This part holds five wire clamps on one end of a transformer core. Datum: centre of the core's top face, x towards that end, z upward.

- M5 bolts at (50, ±62.5), 15 mm washers; heads insulated from the core.
- Clamp screws at x = 67, pitch 18.5.
- Brass bars 7.5 x 1.5, underside z = 21, x = 50 to 73, pushed in from behind; lugs 9.1 wide at x = 57 to 61.
- Steel cages 11 wide, 8 long, must not turn; lowest underside z = 9.3. A 6 mm tongue hangs in front, to x = 73.3, z = 2.8.
- Flat links 0.8 thick stand between bars at x = 59, underside z = 36.
- Prongs 7.5 x 1.2 slide in under the bars.
- Hood barbs at x = 62, inward from y = ±56.4, top z = 31, pull up 24 N each. Hood ribs at x = 63 to 64, outward from y = ±71.
- A cover closes the hood's opening in front. Its bowed inner face, at z = 17, lies at x = 82.4 in the middle and 80.0 at y = ±37. Its barriers stand on the walls between the clamps at z = 40 and hook behind them at x = 53.5.
- Bare wire to 5 mm; no finger contact (IP2X).
- 90 °C; at most two side slides; 40,000 a year.

Live metal sits on hot, earthed iron, so the part is moulded in PA6-GF30 V0. Its 2.5 mm floor runs out into ears under the bolt washers, which insulates the heads.

Walls between the clamps rise to z = 40. Ribs on them leave the cages 0.2 mm a side at the bottom, so the cages slide but cannot turn, and a low cross rib stops them at z = 9.3. A chute takes the hanging tongue.

In front, each wire passes a tunnel with a throat of 6.5 x 7.5 mm, flared at its mouth. Grooves at the top take the prongs.

The bars' lugs spread two posts by 0.7 mm each and snap in front of them. At 18.5 mm above the floor, a post 3.3 mm thick strains 1.5 x 3.3 x 0.7 / 18.5² = 1.0%, which this nylon accepts.

Side wings 3 mm thick have ledges for the barbs. One slide forms the tunnels, the other the bars' slots and the ledges.

The model, in build123d:

```python
"""Terminal carrier."""

import math
from functools import cache
from build123d import *

CORE_W = 150
LEG = CORE_W / 6
WINDOW = CORE_W / 2
CORE_X = WINDOW / 2 + LEG
FIX_X, FIX_Y = CORE_X - LEG / 2, CORE_W / 2 - LEG / 2
CLEAR_D = 5.5
FIXINGS = [(x, y) for x in (FIX_X, -FIX_X) for y in (-FIX_Y, FIX_Y)]
WALL, DRAFT, RIB_DRAFT, PLAY = 2, 1, 0.5, 0.25
HOOD_X, HOOD_Y, SKIRT, CROWN = 85, 76.5, 15, 61.5
LEAN = math.tan(math.radians(DRAFT))
BOW_R, CROWN_R, CORNER_R, EDGE_R = 290, 300, 7.5, 2.5
RIB_Y = 71
BAY_X = 46.5
BAY_Y = 54
BAY_FLARE = 7
PITCH = 18.5
POLES = [k * PITCH for k in range(-2, 3)]
WALLS = [(k + 0.5) * PITCH for k in range(-3, 3)]
CATCH = (1.4, 14, 7)
CATCH_PLAY = 0.15
CATCH_X, CATCH_Z = 62, 31
SCREW_X, BAR_Z, OPENING = 67, 21, 10
CAGE_T = 1.5
CAGE_R = 0.75
CAGE_L = 8
CAGE_W = 11
BAR_T = 1.5
BAR_W, SHUT = CAGE_W - 2 * (CAGE_T + PLAY), 0.2  # the bar fills the cage, which shuts to one strand's thickness on its corners
OPEN_Z = BAR_Z - SHUT - OPENING
LUG_X, LUG_OUT = (57, 61), 0.8  # the bar's lugs snap in between two posts and the pocket's back wall
COUPLER_X = sum(LUG_X) / 2
COUPLER_Z = (18, 34.5, 36, 48)  # tips, roots of the springs, underside and top of the bridge
FLOOR, EAR_X, EAR_RIB_H, DIVIDER_X, POCKET_H, CARRIER_WALL = 2.5, (42, 68), 11, 53.5, 40, 1.8
POCKET_PLAY, SLOT_PLAY, CHUTE_W = 0.2, 0.1, 8
POCKET_X = (SCREW_X - CAGE_L / 2 - POCKET_PLAY, SCREW_X + CAGE_L / 2 + POCKET_PLAY)
CHUTE_X = POCKET_X[1] + CAGE_R + CAGE_T  # the apron runs in a chute behind the tunnel
FRONT_X = CHUTE_X + CARRIER_WALL
POST_X, POST_Y, POST_H = 54, (2.7, 6), 25
WING_T, WING_H, WING_LEAD = 3, 36, 1.5  # wings with ledges for the hood's barbs
THROAT, TUNNEL, FUNNEL_L, FUNNEL_FLARE = (6.5, 7.5), (11.6, 12.6), 1.8, 35  # takes 16 mm2; stops the IP2X finger short of the metal
THROAT_Z = BAR_Z - THROAT[1] / 2
LINK_T = 1.2
GROOVE_PLAY = 0.15


def block(x0, x1, y0, y1, z0, z1, draft=0.0):
    """A rib or pad with these sizes at z0, drafted towards z1."""
    with BuildPart() as pad:
        with BuildSketch(Plane.XY.offset(z0)):
            with Locations(((x0 + x1) / 2, (y0 + y1) / 2)):
                Rectangle(abs(x1 - x0), abs(y1 - y0))
        extrude(amount=z1 - z0, taper=draft)
    return pad.part


def front(y, z, inset=0.0):
    """X of the hood's bowed end."""
    return HOOD_X - BOW_R + math.sqrt((BOW_R - inset - (z + SKIRT) * LEAN) ** 2 - y**2)


@cache
def hood_body(inset=0.0, lift=0.0):
    """The form that hood and covers share: bowed ends under a crowned top."""
    y = HOOD_Y - inset
    x = front(y, -SKIRT, inset)
    with BuildPart() as body:
        with BuildSketch(Plane.XY.offset(-SKIRT)) as plan:
            with BuildLine():
                ThreePointArc((x, -y), (HOOD_X - inset, 0), (x, y))
                Line((x, y), (-x, y))
                add([edge.rotate(Axis.Z, 180) for edge in edges()])
            make_face()
            fillet(plan.vertices(), CORNER_R - inset)
        extrude(amount=SKIRT + CROWN + 2, taper=DRAFT)
        with BuildSketch(Plane.YZ):
            with Locations((0, CROWN + lift - CROWN_R)):
                Circle(CROWN_R - inset)
        extrude(amount=HOOD_X + 1, both=True, mode=Mode.INTERSECT)
        fillet(body.faces().sort_by(Axis.Z)[-1].edges(), max(EDGE_R - inset, 0.5))
    return body.part


def bay_edge(x, z, inset=0.0):
    """X of the opening's inner edge at height z, and its half width at x."""
    return BAY_X + (CROWN - z) * LEAN + inset, BAY_Y + z * LEAN - inset + (x - BAY_X) * math.tan(math.radians(BAY_FLARE))


def throats():
    """Bores of the tunnels: a funnel, a throat, and grooves for a prong of the earth link."""
    with BuildPart() as bores:
        with BuildSketch(Plane.YZ.offset(CHUTE_X - 0.5)):
            with Locations((0, THROAT_Z)), GridLocations(PITCH, 0, len(POLES), 1):
                RectangleRounded(*THROAT, 0.5)
        extrude(amount=HOOD_X - CHUTE_X, taper=-RIB_DRAFT)
        with BuildSketch(*[Plane.YZ.shift_origin((0, y, THROAT_Z)).offset(front(y, THROAT_Z, WALL + PLAY) - FUNNEL_L) for y in POLES]):
            RectangleRounded(*THROAT, 0.5)
        extrude(amount=FUNNEL_L + 1, taper=-FUNNEL_FLARE)
        with BuildSketch(Plane.YZ.offset(CHUTE_X - 0.5)):
            with Locations((0, BAR_Z - LINK_T / 2)), GridLocations(PITCH, 0, len(POLES), 1):
                Rectangle(BAR_W + 2 * GROOVE_PLAY, LINK_T + 2 * GROOVE_PLAY)
        extrude(amount=HOOD_X - CHUTE_X)
    return bores.part


def bar_slots():
    """Ways for the bars through posts and back wall; the lead-in lets the lugs spread the posts."""
    y = BAR_W / 2 + SLOT_PLAY
    side = [(POST_X - 1, y + 1.5 * LUG_OUT), (LUG_X[0] - 1, y), (POCKET_X[0] + 0.5, y)]
    with BuildPart() as slots:
        with BuildSketch(Plane.XY.offset(BAR_Z - SLOT_PLAY)):
            with GridLocations(0, PITCH, 1, len(POLES)):
                Polygon(*[(x, -y) for x, y in side], *side[::-1], align=None)
        extrude(amount=BAR_T + 2 * SLOT_PLAY)
    return slots.part


def wing_notches():
    """Room for the hood's barbs, under the ledges of the wings."""
    y = bay_edge(CATCH_X, CATCH_Z)[1]
    return [block(POST_X - 1, CATCH_X + WING_T, side * (y - CATCH[0] - 3 * PLAY), side * (y + 1), CATCH_Z - CATCH[2] - 1, CATCH_Z + CATCH_PLAY) for side in (1, -1)]


(back, nose), wall, ear = POCKET_X, CARRIER_WALL, RIB_Y - 0.6
guide, chute = (PITCH - CAGE_W) / 2 - POCKET_PLAY, CHUTE_W / 2

def rib(x0, x1, half, top):
    return block(x0, x1, -half, half, FLOOR, top, RIB_DRAFT)

with BuildPart() as tunnels:
    with BuildSketch(Plane.YZ.offset(FRONT_X - wall / 2)):
        with Locations((0, THROAT_Z)), GridLocations(PITCH, 0, len(POLES), 1):
            RectangleRounded(*TUNNEL, 1.5)
    extrude(amount=HOOD_X - FRONT_X, taper=DRAFT)
    add(hood_body(WALL + PLAY), mode=Mode.INTERSECT)
with BuildPart() as wings:
    add(block(CATCH_X - WING_T / 2, CATCH_X + WING_T / 2, WALLS[-1], bay_edge(CATCH_X, CATCH_Z)[1], FLOOR, WING_H, RIB_DRAFT))
    chamfer(wings.edges().group_by(Axis.Z)[-1].sort_by(Axis.Y)[-1], WING_LEAD)
    mirror(about=Plane.XZ)
with BuildPart() as carrier:
    with BuildSketch():
        edge = WALLS[-1] + guide + 2
        side = [(DIVIDER_X - 1, edge - 2), (EAR_X[0], edge + 4), (EAR_X[0], ear), (EAR_X[1], ear), (FRONT_X, edge)]
        Polygon(*[(x, -y) for x, y in side], *side[::-1], align=None)
        with Locations(*FIXINGS[:2]):
            Circle(CLEAR_D / 2, mode=Mode.SUBTRACT)
    extrude(amount=FLOOR)
    with GridLocations(0, PITCH, 1, len(WALLS)):  # walls between the pockets, with the ribs that guide the cages
        add([rib(DIVIDER_X, nose + wall / 2, wall / 2, POCKET_H), rib(SCREW_X - wall / 2, SCREW_X + wall / 2, guide, POCKET_H)])
    add([rib(LUG_X[1], back, ear - 1, EAR_RIB_H),  # stiffens the ears
         rib(LUG_X[1], back, WALLS[-1], POCKET_H), rib(nose, nose + wall, WALLS[-1] + wall / 2, POCKET_H),
         rib(SCREW_X - wall / 2, SCREW_X + wall / 2, WALLS[-1], OPEN_Z - CAGE_T)])  # stops the cages
    with GridLocations(0, PITCH, 1, len(POLES)):
        add(rib(nose + wall / 2, FRONT_X, chute + wall + 0.5, POCKET_H))
        add(block(nose - 0.5, CHUTE_X, -chute, chute, FLOOR, POCKET_H, -RIB_DRAFT), mode=Mode.SUBTRACT)
        add([block(POST_X, LUG_X[0], s * POST_Y[0], s * POST_Y[1], FLOOR, POST_H, RIB_DRAFT) for s in (1, -1)])
    add([tunnels.part, wings.part])
    with Locations(*[(COUPLER_X, y) for y in WALLS[2:5]]):  # seats of the coupling links
        add(block(-1, 1, -wall, wall, COUPLER_Z[2], POCKET_H, -DRAFT), mode=Mode.SUBTRACT)
    add([throats(), bar_slots(), *wing_notches()], mode=Mode.SUBTRACT)

result = carrier.part
```
